This part carries a robot's elbow 400 mm from its shoulder. From the shoulder axis, x runs to the elbow and z out from the arm's mid-plane. The shoulder reducer's output ends at z = 82, with a 97 mm pilot 3 deep, twelve M6 on 80, whose heads bear on a steel ring 94 across and 3 thick, and a 5 mm dowel at radius 40; its fixed housing is 147 across up to z = 73, screw heads included, then 115 up to 78.4. The elbow reducer seats at z = 73 from the mid-plane side, with a 115 mm flange, a 90 mm body and twelve M4 on 102. Its belt motor, 80 square and 126 long, hangs at x = 213 from a plate at z = 85 on four M6, 102 × 52. A second side piece bolts on at z = −59 with M6 at (137, ±40), (166, ±48) and (262, ±43). A splash-proof cover, drawn to suit, closes the belt side at z = 100. At the end of the arm's downward swing, with its stop buffer pressed in, the corner of a fixed lug, 24 wide across the mid-plane, comes to about (124, −45). A 3 mm blade in a radial slot at −72°, 6 deep from z = 59, sets the shoulder's zero. Peak torques are 484 and 204 N m; 1,200 a year.

The part has to join two reducers, house a motor and reach across to the other side piece. Cut from solid it would need a block of about 550 × 169 × 159 mm, or 40 kg, so it is sand cast in A356-T6 and milled only where it mates.

The belt side is an open tray with a 6 mm floor and walls of about 7 mm, 84.5 mm in radius at the shoulder and 65.5 mm at the elbow. A hollow bridge surrounds the motor and runs to z = −59; its draft thins the walls from about 10 mm at the tray to 5 mm. The motor opening is the weak place: if the 6 mm floor beside it took all 484 N m alone, it would see about 53 MPa.

Both reducer seats open toward the mid-plane, so one set-up cuts them and keeps the axes parallel. The shoulder web is 10 mm thick, and stepped recesses of 150 and 119 mm clear the fixed housing. Ribs tie the seats to the motor's bosses. The rim at z = 100 has fourteen M4 threads for the cover.

The part in CadQuery (millimetres):

```python
"""Upper arm."""

import math
import cadquery as cq

ARM_L = 400


def ring(d, n, start=0, at=(0, 0)):
    """n points on a bolt circle."""
    return [(at[0] + d / 2 * math.cos(math.radians(start + 360 * k / n)), at[1] + d / 2 * math.sin(math.radians(start + 360 * k / n))) for k in range(n)]


def grid(w, h, at=(0, 0)):
    """The corners of a rectangle."""
    return [(at[0] + i * w / 2, at[1] + j * h / 2) for i, j in ((1, 1), (-1, 1), (-1, -1), (1, -1))]


def both(*points):
    """The points and their mirror images across the link."""
    return [*points, *((x, -y) for x, y in points[::-1] if y)]


def over(z, x=0, y=0):
    return cq.Plane((x, y, z), (1, 0, 0), (0, 0, 1))


def under(z, x=0, y=0):
    return cq.Plane((x, y, z), (1, 0, 0), (0, 0, -1))


STOCK, DRAFT, LEAD_IN = 2, 1.2, 0.5  # machining stock and draft of the castings, which are A356 heat treated to T6; chamfer at each seat
SLOPE = math.tan(math.radians(DRAFT))
PITCH = {3: 0.5, 4: 0.7, 5: 0.8, 6: 1, 8: 1.25, 10: 1.5, 12: 1.75}
CLEAR = {3: 3.4, 4: 4.5, 5: 5.5, 6: 6.6, 8: 9, 10: 11}
RELIEF_REACH = 1.5
RELIEF = (6, 12)
RELIEF_DEPTH = 0.7
DOWEL_D = 5
ZERO_W, ZERO_L = 3, 20
ZERO = {"arm": (72, 79.5, 6)}
GEAR_2 = dict(od=147, body=115, out_z=25, out_d=97, out_pcd=80, out_n=12, out_screw=6)  # high-torque hat unit for a motor's shaft, size 32
GEAR_3 = dict(od=115, pcd=102, screw=4, body=90, out_z=21, length=55.5)  # high-torque hollow unit, size 25
GEAR_SCREWS = 12
PILOT = 3
HTD5 = dict(pitch=5, face=17, rim=1.5, hub_l=8)
BELT_3 = dict(profile=HTD5, teeth=105, driven=36, driver=24)
PULLEY_PILOT = 5


def pitch_r(profile, teeth):
    return teeth * profile["pitch"] / (2 * math.pi)


def span(belt):
    """Distance between the axes of a belt's pulleys."""
    profile = belt["profile"]
    r1, r2, c = pitch_r(profile, belt["driven"]), pitch_r(profile, belt["driver"]), 100
    for _ in range(20):
        a = math.asin((r1 - r2) / c)
        c = (belt["teeth"] * profile["pitch"] - r1 * (math.pi + 2 * a) - r2 * (math.pi - 2 * a)) / (2 * math.cos(a))
    return round(c, 2)


def input_end(gear):
    return gear["out_z"] + 1 - gear["length"]


def belt_level(gear, belt):
    """Middle of the belt, from the reducer's seat."""
    return input_end(gear) + PULLEY_PILOT - belt["profile"]["face"] / 2


def hub_to_belt(profile):
    return profile["hub_l"] + profile["rim"] + profile["face"] / 2


def out_screws(gear):
    return ring(gear["out_pcd"], gear["out_n"], 180 / gear["out_n"])


def out_dowel(gear):
    """It stands between two of the output's screws and clocks the link."""
    return [(-gear["out_pcd"] / 2, 0)]


PLATE_3 = dict(slots=grid(102, 52), screw=6, hub=7)
RING_2 = (94, 66, 3)
HEAD_W = 57
ARM_R2, ARM_R3, ARM_BLEND = 84.5, 65.5, 60
WAIST = ((70, 67.5), (340, 58.5))
ARM_IN, ARM_RIM, ARM_WALL = 59, 100, 6
ARM_SCREWS = both((-80, 0), (0, 80), (80, 62.8), (151, 60.3), (242, 57.3), (321, 54.6), (ARM_L, 61), (ARM_L + 61, 0))
ARM_GATE = ARM_SCREWS[3]
BRIDGE_X, BRIDGE_INSET, BRIDGE_WALL = (102, 274), 3, 5
BRIDGE_NOSE = (33, 156)  # it narrows toward the shoulder, to pass the fixed lug at the end of the swing: half width at that end, x where the narrowing begins
BRIDGE_SCREWS = both((137, 40), (166, 48), (262, 43))  # the second side piece has no dowels: it settles on a bearing at each joint before these are tightened
J2_FACE, J2_WEB = HEAD_W + GEAR_2["out_z"], 10
J3_FACE = 52
J3_SEAT = J3_FACE + GEAR_3["out_z"]
MOTOR_3_X = ARM_L - span(BELT_3)
BELT_3_Z = J3_SEAT - belt_level(GEAR_3, BELT_3)
MOTOR_3_Z = BELT_3_Z - hub_to_belt(HTD5) - PLATE_3["hub"]
PLATE_3_SCREWS = [(MOTOR_3_X - x, y) for x, y in PLATE_3["slots"]]
MOTOR_3_WINDOW = (88, 86)
ARM_COVER = dict(screw=4)


def turned(*points):
    """A solid of revolution about z through (radius, z) points."""
    return cq.Workplane("XZ").polyline(points).close().revolve(360, (0, 0), (0, 1))


def thread_depth(m):
    return 2 * m + 2


def placed(plane, points, tool):
    """Copies of a tool at points of a plane."""
    return cq.Workplane(plane).pushPoints(points).eachpoint(lambda loc: tool.moved(loc), True)


def tapped(plane, points, m, depth=None):
    """Blind threads; the tap drill goes two pitches deeper."""
    depth, r = depth or thread_depth(m), (m - PITCH[m]) / 2
    end = depth + 2 * PITCH[m]
    tool = turned((0, 0), (m / 2, 0), (m / 2, -depth), (r, -depth), (r, -end), (0, -end - r * math.tan(math.radians(20))))
    return placed(plane, points, tool.val())


def drilled(plane, points, d, depth):
    """Plain holes, through threads and counterbores."""
    return placed(plane, points, cq.Solid.makeCylinder(d / 2, depth, cq.Vector(0, 0, -depth)))


def seat(plane, d, depth):
    """A bored seat with its lead-in."""
    tool = turned((0, 0), (d / 2 + LEAD_IN, 0), (d / 2, -LEAD_IN), (d / 2, -depth), (0, -depth))
    return placed(plane, [(0, 0)], tool.val())


def faced(plane, size=(1200, 1200), height=20):
    """Takes off the stock that stands on a plane."""
    return cq.Workplane(plane).rect(*size).extrude(height)


def zero_slot(plane, name):
    """A radial slot that is open outward; the plane's origin lies on the joint's axis."""
    angle, r, depth = ZERO[name]
    return cq.Workplane(plane).polarArray(r + ZERO_L / 2, angle, 360, 1).slot2D(ZERO_L + ZERO_W, ZERO_W).extrude(-depth)


def boss(plane, points, d, height):
    """Drafted bosses that are d across at the plane and reach back from it."""
    return placed(plane, points, cq.Solid.makeCone(d / 2 + height * SLOPE, d / 2, height, cq.Vector(0, 0, -height)))


def stack(outline, *levels):
    """A drafted or bevelled body through (inset, z) levels of an outline."""
    sections = [outline(inset).moved(cq.Location((0, 0, z))) for inset, z in levels]
    return cq.Workplane("XY").placeSketch(*sections).loft(ruled=True)


def rounded_box(w, h, r, at=(0, 0)):
    def outline(inset):
        return cq.Sketch().push([at]).rect(w - 2 * inset, h - 2 * inset).reset().vertices().fillet(r - inset)
    return outline


def arm_half_width(x):
    (x0, y0), (x1, y1) = WAIST
    return y0 + (y1 - y0) * (x - x0) / (x1 - x0)


def arm_outline(inset):
    points = both((0, inset - arm_half_width(0)), (ARM_L, inset - arm_half_width(ARM_L)))
    return (
        cq.Sketch()
        .circle(ARM_R2 - inset)
        .push([(ARM_L, 0)])
        .circle(ARM_R3 - inset)
        .reset()
        .polygon([*points, points[0]])
        .clean()
        .vertices(cq.selectors.BoxSelector((5, -100, -1), (ARM_L - 5, 100, 1)))
        .fillet(ARM_BLEND + inset)
    )


def bridge_outline(inset):
    nose, full = BRIDGE_NOSE
    points = both((BRIDGE_X[0], -nose), *((x, BRIDGE_INSET - arm_half_width(x)) for x in (full, BRIDGE_X[1])))
    wire = cq.Wire.makePolygon([cq.Vector(x, y, 0) for x, y in points], close=True)
    if inset:
        wire = wire.offset2D(-inset, "intersection")[0]
    return cq.Sketch().face(wire).vertices().fillet(18 - inset)


def gate_relief(plane, gate):
    """The relief under a cover's gate, along the straight edge of the rim."""
    (x0, y0), (x1, y1) = WAIST
    lean = math.atan2(y1 - y0, x1 - x0)
    edge = (arm_half_width(gate[0]) - gate[1]) * math.cos(lean)
    reach = edge - RELIEF_REACH + RELIEF[0] / 2
    middle = (gate[0] - reach * math.sin(lean), gate[1] + reach * math.cos(lean))
    return cq.Workplane(plane).pushPoints([middle]).slot2D(RELIEF[1], RELIEF[0], math.degrees(lean)).extrude(-RELIEF_DEPTH)


# One side of the upper arm, open to its cover
top, floor, end = ARM_RIM + STOCK, ARM_IN + ARM_WALL, -ARM_IN - STOCK
tray = stack(arm_outline, ((top - ARM_IN) * SLOPE, ARM_IN), (0, top)).faces("<Z").edges().fillet(3.5)

pocket = (
    stack(arm_outline, (ARM_WALL + 2, floor), (ARM_WALL + 0.8, top + 1))
    .faces("<Z").edges().fillet(3)
    .cut(boss(over(top + 2), ARM_SCREWS, 13, top + 2 - ARM_IN))
    .cut(boss(over(J2_FACE + J2_WEB + STOCK), [(0, 0)], 2 * ARM_R2 - 8, 34))
    .cut(boss(over(J3_SEAT + 16), [(ARM_L, 0)], 2 * ARM_R3 - 8, 30))
    .cut(boss(over(MOTOR_3_Z + STOCK), PLATE_3_SCREWS, 14, 24))
    .union(stack(rounded_box(*MOTOR_3_WINDOW, 8, (MOTOR_3_X, 0)), (0.4, ARM_IN - 1), (0, MOTOR_3_Z + STOCK + 1)))
    .union(stack(rounded_box(24, 22, 5, (MOTOR_3_X - MOTOR_3_WINDOW[0] / 2 + 2, 0)), (0.4, ARM_IN - 1), (0, floor + 4)))  # the motor's plugs pass here
)
for y in (-26, 26):  # ribs from the seats to the motor's bosses
    for x0, x1 in ((60, MOTOR_3_X - 52), (MOTOR_3_X + 52, ARM_L - 45)):
        pocket = pocket.cut(stack(rounded_box(x1 - x0, 5.6, 2, ((x0 + x1) / 2, y)), (0, floor - 1), (0.5, floor + 14)))
pocket = pocket.union(
    turned(
        (GEAR_2["out_d"] / 2 + 2, J2_FACE + J2_WEB + 3),
        (GEAR_2["out_d"] / 2 + 12, J2_FACE + J2_WEB - 3),
        (ARM_R2 - 16, J2_FACE + 1),
        (ARM_R2 - 13, J2_FACE + J2_WEB + 3),
    )
)

hollow = stack(bridge_outline, (BRIDGE_WALL + (ARM_IN - end) * SLOPE, end - 1), (BRIDGE_WALL + 2 * (ARM_IN - end) * SLOPE, ARM_IN))
for x, y in BRIDGE_SCREWS:
    hollow = hollow.cut(stack(rounded_box(13, 24, 6, (x, y + math.copysign(5.5, y))), (0, end - 2), ((end - ARM_IN) * SLOPE, ARM_IN + 1)))

rim_2, step = GEAR_2["od"] / 2 - 0.5, GEAR_2["body"] / 2
rim_3, bore = GEAR_3["od"] / 2 - 1.5, GEAR_3["body"] / 2 - STOCK
casting = (
    tray
    .union(stack(bridge_outline, ((ARM_IN - end) * SLOPE, end), (0, ARM_IN + 3)))
    .cut(pocket)
    .cut(hollow)
    .cut(turned((0, ARM_IN), (rim_2, ARM_IN), (rim_2 - 0.5, J2_FACE - 9), (step, J2_FACE - 9), (step - 0.5, J2_FACE - PILOT - STOCK), (0, J2_FACE - PILOT - STOCK)))
    .cut(
        turned((0, ARM_IN), (rim_3, ARM_IN), (rim_3 - 0.4, J3_SEAT - STOCK), (bore, J3_SEAT - STOCK), (bore - 0.5, J3_SEAT + 17), (0, J3_SEAT + 17))
        .translate((ARM_L, 0, 0))
    )
)

arm = (
    casting
    .cut(faced(over(ARM_RIM)))
    .cut(tapped(over(ARM_RIM), ARM_SCREWS, ARM_COVER["screw"]))
    .cut(gate_relief(over(ARM_RIM), ARM_GATE))
    .cut(drilled(over(ARM_RIM), [(0, 0)], RING_2[0] + 2, ARM_RIM - J2_FACE - J2_WEB))
    .cut(drilled(over(ARM_RIM), PLATE_3_SCREWS, 20, ARM_RIM - MOTOR_3_Z))
    .cut(tapped(over(MOTOR_3_Z), PLATE_3_SCREWS, PLATE_3["screw"]))
    .cut(faced(under(-ARM_IN)))
    .cut(tapped(under(-ARM_IN), BRIDGE_SCREWS, 6))
)
for d, z in ((GEAR_2["od"] + 3, J2_FACE - 7), (GEAR_2["body"] + 4, J2_FACE - PILOT)):
    arm = arm.cut(drilled(under(ARM_IN), [(0, 0)], d, z - ARM_IN))
arm = (
    arm
    .cut(seat(under(J2_FACE - PILOT), GEAR_2["out_d"], PILOT))
    .cut(drilled(under(J2_FACE), out_screws(GEAR_2), CLEAR[GEAR_2["out_screw"]], J2_WEB))
    .cut(drilled(under(J2_FACE), out_dowel(GEAR_2), DOWEL_D, J2_WEB))
    .cut(zero_slot(under(ARM_IN), "arm"))
    .cut(drilled(under(ARM_IN), [(ARM_L, 0)], GEAR_3["od"] + 1, J3_SEAT - ARM_IN))
    .cut(seat(under(J3_SEAT, ARM_L), GEAR_3["body"], 17))
    .cut(tapped(under(J3_SEAT, ARM_L), ring(GEAR_3["pcd"], GEAR_SCREWS), GEAR_3["screw"]))
)

result = arm
```
